Keeps the live underside of a plug-in network card off the metal tray below it, and gives labels a flat place. Datum: front edge of the board's underside, on the centre line; y towards the contacts, mm.

- Pin tips stand 1.1 below the board and solder tails 0.8, between y 15 and 78.
- The tray is 2 below the board.
- Front: a steel flange ends at y 11.4, its inner face 1.2 below the board, with a 0.05 spring strip over that edge. Screw seats reach back to y 8.8.
- Sides: guides need the board bare beyond 35.25 from the centre line.
- Rear: slots between the contacts start at y 107.9.
- The board warms from 20 to 70 °C.
- Flame rating V-0.
- 200,000 a year, fitted by hand.

There is 0.9 mm between the pin tips and the tray, so this has to be a thin film. I choose 0.25 mm V-0 polycarbonate, cut with a steel-rule die and folded. Its flat middle has its inner face 1.25 mm below the board, 0.15 mm clear of the pins, and its outer face 0.5 mm above the tray before any sag.

At the rear it ramps up between y 100 and 102 and lies on the board for 5.4 mm, where it is taped. The front end reaches to y 9.3 and rests loose inside the flange. Polycarbonate grows about 0.25 mm more than the board over 50 K and would bow if held at both ends; here it has 0.5 mm before the screw seats.

Three of the four folds are perforated with 2 x 0.2 mm slits, so that the film bends on the line with little spring-back. The other is only creased. The width is 70.5 mm, all that the guides leave.

The part in CadQuery (millimetres):

```python
"""Insulator."""

import math

import cadquery as cq

BOARD_W = 76
ROOM_BELOW = 2
GUIDE = 2.75
SHEET = 0.8
PLATE_BOTTOM = -ROOM_BELOW
STRIP = 0.05  # spring strip over the flange's edge, under the film
FILM, FILM_W, FILM_DROP, FOLD_R = 0.25, BOARD_W - 2 * GUIDE, 1.5, 0.5
FILM_FOLDS, FILM_REAR = (11.6, 12.8, 100, 102), 107.4
PERFORATED = (0, 2, 3)  # the second fold is only creased
FILM_FRONT = 9.3  # tucked behind the lower flange, where it slides as the film warms
PERFORATION, PERFORATION_PITCH, PERFORATIONS = (2, 0.2), 3, 23


def film_line(side):
    """Upper (side 1) or lower (side -1) face of the insulator over y, with sharp folds:
    loose on the lower flange, down clear of tails and barbs, up to the board."""
    levels = (PLATE_BOTTOM + SHEET + STRIP + FILM / 2, FILM / 2 - FILM_DROP, -FILM / 2)
    points = [(FILM_FRONT, levels[0] + side * FILM / 2)]
    for n, y in enumerate(FILM_FOLDS):
        ramp = n // 2
        run = FILM_FOLDS[2 * ramp + 1] - FILM_FOLDS[2 * ramp]
        angle = math.atan2(levels[ramp + 1] - levels[ramp], run)
        shift = FILM / 2 * math.tan(angle / 2)
        points.append((y - side * shift, levels[(n + 1) // 2] + side * FILM / 2))
    points.append((FILM_REAR, levels[2] + side * FILM / 2))
    return points


upper, lower = film_line(1), film_line(-1)
film = (
    cq.Workplane("YZ", origin=(-FILM_W / 2, 0, 0))
    .polyline(upper + lower[::-1])
    .close()
    .extrude(FILM_W)
)

# FOLD_R is the radius in the middle of the film
outer = (upper[1], lower[2], lower[3], upper[4])
inner = (lower[1], upper[2], upper[3], lower[4])
for corners, radius in ((outer, FOLD_R + FILM / 2), (inner, FOLD_R - FILM / 2)):
    edges = [film.edges(cq.NearestToPointSelector((0, y, z))).val() for y, z in corners]
    film = film.newObject(edges).fillet(radius)

for n in PERFORATED:
    film = film.cut(
        cq.Workplane("XY", origin=(0, FILM_FOLDS[n], 0))
        .rarray(PERFORATION_PITCH, 1, PERFORATIONS, 1)
        .rect(*PERFORATION)
        .extrude(-ROOM_BELOW)
    )

result = film
```
